Design the worm for the first stage of a travel reducer. It goes on a 6 mm motor shaft that reaches 34 mm beyond the gear case's mounting face, which is your datum. The motor runs at up to 3300 rpm and gives about 0.06 N m.

It drives a bought, throated bronze wheel: module 1, 30 teeth, right hand, 8 mm face. The wheel's axis crosses 24 mm beyond the datum, 22 mm from the motor's axis. The case wall is 6 mm thick, and the motor locates in it by an 18 mm bore. For service the motor must draw out through that bore with the worm still on its shaft.

The stage must not run backwards when the motor stops. It is lubricated with grease and should outlast the motor. Quantity: 300 a year.

To hold the load, the worm gets a single start. The 22 mm centres with a 30-tooth wheel leave a 14 mm pitch diameter, so the lead angle is asin(1/14) = 4.1 degrees, low enough to lock in normal grease. Over the thread it measures 16 mm and passes the 18 mm bore.

At 3300 rpm the flanks slide at π × 14 mm × 55 rev/s = 2.4 m/s. Against bronze that wants a hard, smooth worm, so I turn and thread it in case-hardening steel, harden it, then grind the thread's flanks and the bore.

The thread is 20 mm long, with ends coned down to 11 mm so that no thin thread edge is left to chip. Toward the motor an 11 mm neck runs on 8 mm past the thread. A 2 mm cross hole there takes a pin through the shaft, clear of the teeth. At 0.06 N m the pin sees 20 N at the shaft's surface. It alone also holds the worm along the shaft, against a thrust of at most 0.06 N m / 7 mm / tan 4.1° = 120 N, friction left out. Over the pin's two sections that makes about 20 MPa, which a steel pin bears easily.

CAD program (build123d, mm):

```python
"""Motor worm. z runs along the motor shaft, away from the motor; z = 0 is where the wheel's axis crosses, 24 mm beyond the gear case's mounting face."""

from collections import namedtuple
from math import asin, cos, degrees, hypot, pi, radians, sin, tan
from build123d import *

UP = (0, 0, 1)
DOWN = (0, 0, -1)
PITCH = {3: 0.5, 4: 0.7, 5: 0.8, 6: 1.0, 8: 1.25, 12: 1.5}  # ISO metric; M12 is the gland thread of EN 60423
LEAD_IN = 0.5
DRILL_POINT = 140
Bore = namedtuple("Bore", "kind at way d depth through sink seat", defaults=(False, 0, None))


def polar(r, angle):
    return r * cos(radians(angle)), r * sin(radians(angle))


Stage = namedtuple("Stage", "module worm_d teeth face")
FIRST = Stage(1, 14, 30, 8)
MOTOR_SHAFT = 6
WORM_PIN = -14


def across(d, z, pin, angle=90):
    """A reamed cross hole for a pin through a round of diameter d."""
    return Bore("ream", (*polar(d / 2, angle), z), (*polar(-1, angle), 0), pin, d, True)


MOTOR_WORM_HOLES = [across(11, WORM_PIN, 2)]


def outline(points, plane=Plane.XY):
    return Face(Wire.make_polygon([plane.from_local_coords(p) for p in points]))


def level(z):
    return Plane.XY.offset(z)


def spin(points, plane=Plane.XY, mode=Mode.ADD):
    """Revolves (diameter, z) points about the plane's z axis."""
    points = [p for p, before in zip(points, [points[-1], *points]) if hypot(p[0] - before[0], p[1] - before[1]) > 1e-6]
    return revolve(outline([(d / 2, 0, z) for d, z in points], plane), Axis(plane.origin, plane.z_dir), mode=mode)


def stepped(z0, steps, bore=0, edge=LEAD_IN):
    """A turned piece from z0 through (diameter, z at its end) steps, its outer edges and its bore chamfered."""
    points, ds = [], [bore, *(d for d, _ in steps), bore]
    for before, (d, z1), after, z in zip(ds, steps, ds[2:], [z0, *(z for _, z in steps)]):
        points += [(d - 2 * edge, z), (d, z + edge)] if d - before > 4.5 * edge else [(d, z)]
        points += [(d, z1 - edge), (d - 2 * edge, z1)] if d - after > 4.5 * edge else [(d, z1)]
    mouth = 0.3 * bool(bore)
    spin([(bore, z0 + mouth), (bore + 2 * mouth, z0), *points, (bore + 2 * mouth, z1), (bore, z1 - mouth)])


def drilled_depth(hole):
    """How deep the drill's full diameter goes: past a blind thread or reamed seat."""
    return hole.depth + (0 if hole.through else {"tap": 1.5 * PITCH.get(hole.d, 0) + 0.1, "ream": 0.6}.get(hole.kind, 0))


def drill_size(hole):
    """The stock drill, in steps of 0.05."""
    return round(20 * (hole.d - {"tap": PITCH.get(hole.d, 0), "ream": 0.2}.get(hole.kind, 0))) / 20


def bore_out(holes):
    cuts = []
    for h in holes:
        core, deep = drill_size(h), drilled_depth(h)
        mouth = [(h.seat[0], 0), h.seat, (h.d, h.seat[1])] if h.seat else [(h.sink, 0), (h.d, (h.sink - h.d) / 2)] if h.sink else [(h.d, 0)]
        point = core / 2 / tan(radians(DRILL_POINT / 2))
        floor = [(0, h.depth)] if h.through or h.kind in ("bore", "mill") else [(core, h.depth), (core, deep), (0, deep + point)]
        cuts.append(spin([(0, 0), *mouth, (h.d, h.depth), *floor], Plane(h.at, z_dir=h.way), Mode.PRIVATE))
    if cuts:
        add(cuts, mode=Mode.SUBTRACT)


def lead_angle(stage):
    return degrees(asin(stage.module / stage.worm_d))


def worm_lead(stage):
    return pi * stage.module / cos(radians(lead_angle(stage)))


def rack_gap(module):
    """(along, height over the pitch line) corners of one gap of the basic rack."""
    return [(s * (pi * module / 4 + h * tan(radians(20))), h) for s, h in ((-1, -1.25 * module), (1, -1.25 * module), (1, 1.2 * module), (-1, 1.2 * module))]


def worm_turns(stage, length):
    """The groove of a right-hand worm about z = 0, turn by turn; it passes +x there."""
    lead = worm_lead(stage)
    gap = outline([(stage.worm_d / 2 + h, 0, u) for u, h in rack_gap(stage.module)])
    turn = Solid.sweep(gap, Wire([Edge.make_helix(lead, lead, stage.worm_d / 2)]), is_frenet=True)
    count = int(length / 2 / lead + 1.4)
    return [Pos(0, 0, k * lead) * turn for k in range(-count, count)]


WORM_L = 20


def worm_body(stage):
    """The round that takes the thread, coned down to the root so that the thread has no feather ends."""
    tip, cone = stage.worm_d + 2 * stage.module, 2.5 * stage.module
    end = [(0, WORM_L / 2), (tip - 2 * cone, WORM_L / 2), (tip, WORM_L / 2 - cone)]
    spin([*((d, -z) for d, z in end), *end[::-1]])


def motor_worm_blank():
    with BuildPart() as blank:
        stepped(WORM_PIN - 4, [(11, 0)])
        worm_body(FIRST)
        bore_out([Bore("ream", (0, 0, z), way, MOTOR_SHAFT, WORM_L, True, MOTOR_SHAFT + 0.6) for z, way in ((WORM_PIN - 4, UP), (WORM_L / 2, DOWN))])
    return blank.part


blank = motor_worm_blank()
stage = FIRST
holes = MOTOR_WORM_HOLES

turns = worm_turns(stage, WORM_L)
with BuildPart() as cut:
    add(blank)
    for turn in turns:
        add(turn & Solid.make_cylinder(stage.worm_d, WORM_L + 2, level(-WORM_L / 2 - 1)), mode=Mode.SUBTRACT)
    bore_out(holes)

result = cut.part
```
